- 40,000 a year, for wooden hooks that hang a small climbing toy on a 2 mm cord.
- It covers the underside of the hook's free finger, 2.5 mm thick and 24 mm long, sloping down at 37 degrees from the hook's inner corner (the datum).
- The finger has a tab 5 mm long, 14.7 mm from the datum.
- At the corner it meets another liner, 15 mm wide. That one's tongue, 5.5 mm wide and 2.5 mm thick, must be held sideways by this piece.
- The cord may be met up to 15 mm out along the horizontal, and must be led to the corner. It presses with about 7 N in a tug.
- Pushed on by a child, without glue. Wood thickness varies by batch.

The finger leaves little length, so this piece stays simple: a tapered plate of 2.5 mm plywood, cut by laser.

It starts 0.4 mm from the corner and ends at 22 mm, 2 mm short of the fingertip. At 37 degrees that covers 17.6 mm of the finger sideways. The underside, where the cord runs, ends 1.5 mm nearer the corner for the plate's thickness: at 16.1 mm, still more than the 15 mm asked. It is 15 mm wide at the corner, to match its neighbour and support the cord evenly, and 10.5 mm at the rounded end.

A notch 5.9 mm wide and 2.5 mm deep takes the neighbour's tongue with 0.2 mm on each side. Each piece then keeps the other from twisting on its single tab.

The slot is 4.92 mm long for the 5 mm tab and grips it by the ends, which don't change with the sheet. Four nibs hold thicker wood across the 2.6 mm width. This liner goes on first, so that the tongue can enter it.

The model, in FreeCAD:

```python
"""Short liner."""

import FreeCAD as App
import Part
from FreeCAD import Vector

PLY = 2.5
GRIP = 0.08                     # a slot grips its tab by the ends, which are cut to size whatever the sheet's thickness
SLOT_EASE, NIB_R = 0.1, 1       # across the sheet it is easy, but for four nibs that a thick tab crushes
TIP_TAB = 5
SHORT_SEAT = 14.7
LINER_W, LINER_END_W, LINER_END_R = 15, 10.5, 4.8
SHORT_LINER_L = 22
TONGUE_W, LINER_GAP, LINER_R = 5.5, 0.4, 1.5


def slot(length):
    """The slot, along Y, for a tab of this length."""
    width, height = PLY + SLOT_EASE, length - GRIP
    shape = Part.makeBox(width, height, PLY, Vector(-width / 2, -height / 2, 0))
    nibs = []
    for y in (-length / 4, length / 4):
        nib = Part.makeCylinder(NIB_R, PLY, Vector((PLY - GRIP) / 2 + NIB_R, y, 0))
        nibs += [nib, nib.rotated(Vector(0, 0, 0), Vector(0, 0, 1), 180)]
    return shape.cut(nibs)


def liner_blank(start, end):
    """A tapered liner, along Y from the hook's apex."""
    outline = Part.makePolygon([
        Vector(-LINER_W / 2, start, 0),
        Vector(LINER_W / 2, start, 0),
        Vector(LINER_END_W / 2, end, 0),
        Vector(-LINER_END_W / 2, end, 0),
        Vector(-LINER_W / 2, start, 0),
    ])
    liner = Part.Face(outline).extrude(Vector(0, 0, PLY))
    for y, radius in ((end, LINER_END_R), (start, LINER_R)):
        corners = [e for e in liner.Edges
                   if abs(e.CenterOfMass.z - PLY / 2) < 1e-4 and abs(e.CenterOfMass.y - y) < 1e-4]
        liner = liner.makeFillet(radius, corners)
    return liner


part = liner_blank(LINER_GAP, SHORT_LINER_L)

# notch for the long liner's tongue
notch_w = TONGUE_W + LINER_GAP
notch = Part.makeBox(notch_w, 2 * PLY, PLY, Vector(-notch_w / 2, LINER_GAP - PLY, 0))
part = part.cut(notch)

part = part.cut(slot(TIP_TAB).translated(Vector(0, SHORT_SEAT, 0)))

result = part.removeSplitter()
Part.show(result)
```
